A transfer cart needs its right flank closed, from the control end to just past the middle.

- Datum: mid-length of the cart, the control end negative; heights from the floor.
- End plate: inner face at −1,980. The next skirt starts at 612, with a notch in that end up to 623, from height 163 to 253. Deck underside at 485.
- Ribs stand behind it at −1,787, −950, −200 and 200. A bearing's shelf meets its inner face from 430 on, with its underside at height 265.
- Keep at least 100 clear of the floor.
- It carries a contact strip, 36 high, centred at height 137: M6 screws at −1,845, −1,215, −585 and 45; cable grommets for 16 mm holes at −1,885 and 85.
- A 50 mm drive shaft passes through at 568, height 208. It is raised into place from below with its drive. An 80 mm hub is slid on afterwards and runs in the same opening. The shaft can shift 24 toward the control end and 10 away. A chain housing covers the opening from outside.

Flat 6 mm S235, laser-cut, is stiff enough with ribs behind it, and welds straight to deck, ribs and end plate. The panel is 2,592 long and 370 high. Its foot at 115 keeps the floor clearance and still backs the whole contact strip, which starts at 119.

The shaft decides the one special shape. A closed hole would stop the drive from being raised as a unit. I cut away the lower corner instead, from 499 to the panel's end and up to height 253. That clears the 80 mm hub by 5 mm above, and by 5 mm at the side when the shaft stands at its limit toward the control end. The notch is open below, so the shaft simply rises into it. With the shaft at its other limit the hub reaches 618, past this panel's end, where the next skirt's notch leaves it 5 mm too.

Four 6.6 mm holes take the strip's screws from inside, and two 16 mm holes its grommets. All are cut with the outline, so nothing is drilled on the welded frame.

The part in CadQuery (millimetres):

```python
"""Right front skirt, laid flat: x runs along the cart from its mid-length, y is the height above the floor, z = 0 is the inner face."""

import math
import cadquery as cq

SIDES = (-1, 1)
DECK_TOP = 495
PLATE_T = 10
THICK_T = 20
UNDER = DECK_TOP - PLATE_T
END_Y = 1990
INNER_Y = END_Y - PLATE_T
SKIRT_T = 6
SKIRT_FOOT = 115
SKIRT_SEAM = 612  # behind the chain housing
MAIN_BOX = (120, 200, 10, 20)
BEAM_FOOT = UNDER - MAIN_BOX[1]
PITCH = 25.4
HUB_D = 80
LOOP_PITCHES, RISER_PITCHES = 21, 17
ROW_PITCH = LOOP_PITCHES * PITCH
ROW_Y = [(k - 3.5) * ROW_PITCH for k in range(8)]
DRIVEN_Y = ROW_Y[5]
BLOCK_H = 57.2
PAD_T = 18
SHIM_T = 2
AXIS_Z = DECK_TOP + PAD_T + SHIM_T + BLOCK_H
LINE_Z = BEAM_FOOT - THICK_T - BLOCK_H
RISER_ANGLE = math.degrees(math.acos((AXIS_Z - LINE_Z) / (RISER_PITCHES * PITCH)))
RISER_SLOPE = math.tan(math.radians(RISER_ANGLE))
LINE_Y = DRIVEN_Y - (AXIS_Z - LINE_Z) * RISER_SLOPE
TAKE_UP = 24
LET_OUT = 10
HUB_ROOM = HUB_D / 2 + 5
SHAFT_SLOT = (LINE_Y - TAKE_UP - HUB_ROOM, LINE_Y + LET_OUT + HUB_ROOM)
GROMMET_D = 16
EDGE_Z = 137
EDGE_LEAD = 90
EDGE_SCREW = 130
LONG_EDGE = 2150
LONG_EDGE_Y = -900


def edge_screws(length):
    span = length - 2 * EDGE_SCREW
    gaps = math.ceil(span / 720)
    return [(span * (k / gaps - 0.5), 0) for k in range(gaps + 1)]


def edge_leads(length):
    return [(s * (length / 2 - EDGE_LEAD), 0) for s in SIDES]


def block(x0, x1, y0, y1, z0, z1):
    return cq.Workplane("XY", origin=(x0, y0, z0)).box(x1 - x0, y1 - y0, z1 - z0, centered=False)


plate = (
    block(-INNER_Y, SKIRT_SEAM, SKIRT_FOOT, UNDER, 0, SKIRT_T)
    .cut(block(*SHAFT_SLOT, SKIRT_FOOT, LINE_Z + HUB_ROOM, 0, SKIRT_T))
    .faces(">Z")
    .workplane(origin=(LONG_EDGE_Y, EDGE_Z, SKIRT_T))
    .pushPoints(edge_screws(LONG_EDGE))
    .hole(6.6)
    .pushPoints(edge_leads(LONG_EDGE))
    .hole(GROMMET_D)
)

result = plate
```
